A 250 g brushed motor hangs under the lid of a sealed underwater pod, and this part joins the two. The motor's face has a boss, 13 mm across and 4.5 high, and two M3 holes 25 mm apart on the X axis through its centre. The plastic lid has a flat ceiling, 78 mm across, with 2.4 mm pilot holes for 2.9 mm thread-forming screws at (±12, ±27) and a central socket, 13.15 mm wide and 1.8 deep, that should centre the boss. Recesses in the ceiling, 8 mm across, take the motor screws' heads. The motor gives 0.05 N m, and 0.2 when stalled. It also loses 8 W, which should go up into the water above the lid rather than to the battery cells beside it. Make 40,000 a year.

Heat decides this part more than load does: 0.2 N m is nothing for four screws, but 8 W in a closed pod would warm the cells. Aluminium carries it from the motor's face to the lid, and a plain disc of 77 mm diameter uses nearly all of the flat ceiling, with about 4,500 mm² left between its holes. Heat-sink paste fills the joint.

The thickness is 3 mm. That lets 1.5 mm of the motor's boss stand through into the lid's socket, which centres the shaft, without touching the socket's end.

The disc is flat, with seven round holes, so it is stamped from 5052 sheet. The 13.2 mm bore is pierced at a station of its own, since only 4.2 mm of metal stands between it and each motor hole. Those are 3.4 mm wide, so the socket and not the screws sets the motor's place. The lid's screws pass through 3.2 mm holes.

The model, in CadQuery:

```python
"""Motor plate. Carries the motor, and lies flat on the lid's ceiling, under the water that the pump draws in; a film of heat-sink paste between them isn't drawn.
Of the motor's 8 W of loss, over half leaves this way (about 5 K/W), which keeps the cells within 16 K of the pool."""

import cadquery as cq

SMALL_WALL = 2.5
PASSAGE = 3.2
POD_TOP = 134
POD_CEILING = POD_TOP - SMALL_WALL
MOTOR_Z = 128.5
MOTOR_BOSS = 13
MOTOR_SCREW_X = 12.5
PLATE_R, PLATE_THICKNESS, PLATE_SCREWS = 38.5, POD_CEILING - MOTOR_Z, [(sx * 12, sy * 27) for sx in (-1, 1) for sy in (-1, 1)]

# 550-size motor face
result = (
    cq.Workplane("XY")
    .circle(PLATE_R)
    .circle((MOTOR_BOSS + 0.2) / 2)
    .pushPoints([(s * MOTOR_SCREW_X, 0) for s in (-1, 1)])
    .circle(3.4 / 2)
    .pushPoints(PLATE_SCREWS)
    .circle(PASSAGE / 2)
    .extrude(PLATE_THICKNESS)
)
```
